- Seats a frame rib on a round hull and spreads its load.
- Datum: the hull's axis and the middle plane of a raised band, 24 wide, with an outer radius of 123.1.
- Three M5 cap screws, heads 8.5 across, enter the hull radially in that plane, at 34°, 58° and 82° from the crown.
- The rib is an aluminium plate 4 thick, on edge, from 9 to 13 beside the plane. Its curved edge runs from 18° to 98° and is cut to suit. Rib and saddle become one piece before they go on the boat.
- Worst load: 700 N up or down, when the boat's two halves hit their stops.
- Spray, fresh and salt.
- The workshop has no press tools.
- Yearly need: 24.

The rib meets the hull on a 4 mm edge, which would dig into the band. A curved strip under it spreads the load and gives the screws a seat. I cut it by laser from 3 mm 5052, roll it to an inner radius of 123.1 and tumble it. 5052 bends and welds well and stands salt spray, and rolling needs no press tool.

The strip spans 84°, so it runs 2° past each end of the rib, about 4 mm for the end of the weld. Its width is uneven on purpose: 12 on one side of the screws and 16 on the other. The rib stands at 9 to 13, which leaves 3 beyond it for a fillet and almost 5 between rib and screw heads.

Three 5.5 holes take the M5 screws. The rib pulls 11 beside them and the strip heels on its far edge, 12 to the other side, so 700 N become 700 × 23 / 12 = 1340 N. Shared evenly, that is 450 N a screw, or 14 MPa under each head. The same offset bends the strip across its holes with 7.7 N m, or 31 MPa, about half of what 5052 bears where the weld has softened it. Rib and saddle are painted together after welding.

The model, in FreeCAD:

```python
"""Saddle.

x runs along the hull's axis, from the band's middle plane toward the rib. The middle hole is drawn on top, at +z;
on the hull the saddle is turned 58 degrees from there.
"""

import math
import FreeCAD as App
import Part
from FreeCAD import Vector

X = Vector(1, 0, 0)
CLEARANCE = {3: 3.4, 4: 4.5, 5: 5.5, 6: 6.6, 8: 9}
GLUE_GAP = 0.1
TUBE_D = 240
TUBE_R = TUBE_D / 2
BAND_T = 3
BAND_R = TUBE_R + GLUE_GAP + BAND_T
SADDLE_MIDDLE, SADDLE_SPAN, SADDLE_STEP = 58, 84, 24  # degrees inboard from the crown
SADDLE_ANGLES = [SADDLE_MIDDLE + k * SADDLE_STEP for k in (-1, 0, 1)]
SADDLE_T, SADDLE_EDGES = 3, (-12, 16)
SADDLE_R = BAND_R + SADDLE_T


def radial(x, angle, r=1.0):
    """A point round a hull's axis, the angle taken from the crown toward +y."""
    return Vector(x, r * math.sin(math.radians(angle)), r * math.cos(math.radians(angle)))


SADDLE_HOLES = [(a - SADDLE_MIDDLE, CLEARANCE[5]) for a in SADDLE_ANGLES]
outer = SADDLE_R
thickness = SADDLE_T
edges = SADDLE_EDGES
span = SADDLE_SPAN
holes = SADDLE_HOLES

inner = outer - thickness
corners = [(edges[0], inner), (edges[1], inner), (edges[1], outer), (edges[0], outer), (edges[0], inner)]
profile = Part.Face(Part.makePolygon([radial(x, span / 2, r) for x, r in corners]))
strip = profile.revolve(Vector(0, 0, 0), X, span)

drills = [Part.makeCylinder(d / 2, thickness + 1.5, radial(0, a, outer + 0.5), radial(0, a, -1)) for a, d in holes]
strip = strip.cut(drills)

result = strip
Part.show(result)
```
